Gas leaves a lying suction tank upwards through this neck, which also carries the block above. Heights are from the top of the tank's shell.

The shell is steel pipe, 114.3 mm outside and 3 thick, with a 20 mm hole. From inside, a steel standpipe of 12.7 mm comes up on the same axis and ends 4 below the datum; it hangs from the neck. Above sits a brass block of 0.8 kg, its centre 16 to one side. The block's underside lies 15 above the datum, with a 16 mm socket, 9 deep, and a 10 mm gas passage beyond.

The block is brazed by torch after the tank has been welded and tested, so the flame needs room. About 1.3 l/s of helium pass at 8 bar; the test pressure is 39 bar. Build rate: 400 a year.

The neck joins two steel pieces below and a brass one above, so it is mild steel, which can be welded and brazed. It is turned from 22.2 mm bar, and the collar keeps that size.

A 19.9 mm spigot reaches 13 mm down through the shell's hole. Its lower end has a 12.8 mm socket, 9 mm deep, for the standpipe, with 3.5 mm of wall round it. The collar stands on the shell and is 8 mm high. It leaves 7 mm free under the block for the torch and keeps the brazed joint away from the weld.

The nose, 15.9 mm across, rises to 24 mm and fills the block's socket. At 39 bar the block is pushed up with 780 N, which the brazed joint bears at under 2 MPa.

The bore matches the block's 10 mm passage. Gas moves through it at about 17 m/s, with a negligible loss.

The model, in OpenSCAD:

```openscad
// Tank neck. z = 0 is the shell's top. The spigot takes the standpipe, and the nose carries the injection block.

$fn = 96;
eps = 0.01;

FIVE_EIGHTHS = 15.875;  // tube, outside
SOCKET = 9;
SOCKET_D = 12.8;  // for half-inch tube
SPIGOT_PLAY = 0.1;
NECK = [22.225, 20];  // collar and hole in the shell
NECK_COLLAR_H = 8;  // lengths from the shell's top
NECK_L = 24;
NECK_SPIGOT_L = 13;
RISER_D = 10;

module disc(d, z0, z1) {
    translate([0, 0, z0])
        cylinder(d = d, h = z1 - z0);
}

difference() {
    union() {
        disc(NECK[1] - SPIGOT_PLAY, -NECK_SPIGOT_L, 0);
        disc(NECK[0], 0, NECK_COLLAR_H);
        disc(FIVE_EIGHTHS, NECK_COLLAR_H, NECK_L);
    }
    disc(RISER_D, -NECK_SPIGOT_L - eps, NECK_L + eps);
    disc(SOCKET_D, -NECK_SPIGOT_L - eps, -NECK_SPIGOT_L + SOCKET);
}
```
